This is the body of a door that shuts a wafer slot in a vacuum tool. We need 1,500 a year.

Datum: centre of the back. Two clamp blocks bear there, with M5 screws at ±12.5 mm across and ±67.5 mm along. Each screw enters a DIN 8140 wire insert, 7.5 mm long, sunk 0.8 mm; its holding thread is 6.04 mm major, 0.8 mm pitch, 5.2 mm drill.

A rubber ring is moulded into the front at 180 °C, in a tool that shuts on flat metal on both sides of it. Its centreline is 41 x 232 mm with 7.5 mm corner radii. The sunk section is 6 mm wide at the face, 5.8 mm from 0.1 mm down, and 1.6 mm deep with 1 mm bottom radii.

The blocks push with 2,300 N and 1 bar acts from either side, so the ring bears up to 3,250 N. It may bend 0.1 mm. Room: 270 x 57 x 15.6 mm; mass under 0.58 kg. Expect fluorine and oxygen plasma, some chlorine, 1e-7 mbar and 150 °C bakes. Nothing may leak through.

Bending and leakage govern here; strength does not. Stainless steel stiff enough for the ring would break the mass limit, so the plate is aluminium 6061-T6, milled from wrought stock because castings are porous. Hard anodising protects it from the plasma.

The insert ends 8.3 mm below the back. Tapping to 10.8 mm leaves full thread to 8.4 mm after three pitches of lead. The holes are drilled flat to 12 mm and stay blind, and 2 mm of metal above them makes the plate 14 mm thick. At that thickness the ring bends about 0.08 mm from end to middle, and the plate weighs 0.45 kg.

The outline, 242 x 51 mm, leaves a 2 mm rim outside the ring for the mould to shut on. Its 12.5 mm corners are concentric with the ring, so the rim keeps its width. The centre stays flat and unbroken. Outer edges are broken by 0.3 mm, and the groove's small lip chamfers let the hard coat run on into it.

CAD program (CadQuery, mm):

```python
"""Plate."""

import cadquery as cq

LENGTH = 242
WIDTH = 51
THICK = 14
CORNER_R = 12.5
EDGE_BREAK = 0.3
RIM = 2
SEAL_W = 6
LIP_BREAK = 0.1  # lets the hard coat run unbroken into the groove
GROOVE_DEPTH = 1.6
GROOVE_R = 1  # the floor curves up into both sides
MOUNT_ALONG = 135
MOUNT_ACROSS = 25
INSERT_D = 6.04  # major diameter of EG M5
TAP_DRILL = 5.2
TAP_DEPTH = 10.8  # the last three pitches are the tap's lead, beyond the insert
DRILL_DEPTH = 12  # blind and flat-bottomed, so that nothing leaks through
MOUTH_D = 6.5
MOUNTS = [(i * MOUNT_ACROSS / 2, j * MOUNT_ALONG / 2) for i, j in ((-1, -1), (1, -1), (1, 1), (-1, 1))]


def outline(inset):
    return (
        cq.Sketch()
        .rect(WIDTH - 2 * inset, LENGTH - 2 * inset)
        .vertices()
        .fillet(CORNER_R - inset)
    )


def groove():
    floor = cq.Workplane("XY", origin=(0, 0, THICK - GROOVE_DEPTH))
    island = floor.placeSketch(outline(RIM + SEAL_W - LIP_BREAK)).extrude(GROOVE_DEPTH)
    return (
        floor.placeSketch(outline(RIM + LIP_BREAK))
        .extrude(GROOVE_DEPTH)
        .cut(island)
        .faces("<Z")
        .edges()
        .fillet(GROOVE_R)
    )


plate = (
    cq.Workplane("XY")
    .placeSketch(outline(0))
    .extrude(THICK)
    .faces("|Z")
    .edges()
    .chamfer(EDGE_BREAK)
    .cut(groove())
)

# Both lips of the groove, inside the rim
lip_x = (WIDTH - RIM) / 2
lip_y = (LENGTH - RIM) / 2
plate = plate.edges(
    cq.selectors.BoxSelector(
        (-lip_x, -lip_y, THICK - 0.05), (lip_x, lip_y, THICK + 0.05), boundingbox=True
    )
).chamfer(LIP_BREAK)

# Tapped holes in the back
plate = (
    plate.faces("<Z")
    .workplane(origin=(0, 0, 0))
    .pushPoints(MOUNTS)
    .cskHole(INSERT_D, MOUTH_D, 90, depth=TAP_DEPTH)
    .faces("<Z")
    .workplane(origin=(0, 0, 0))
    .pushPoints(MOUNTS)
    .hole(TAP_DRILL, DRILL_DEPTH)
)

result = plate
```
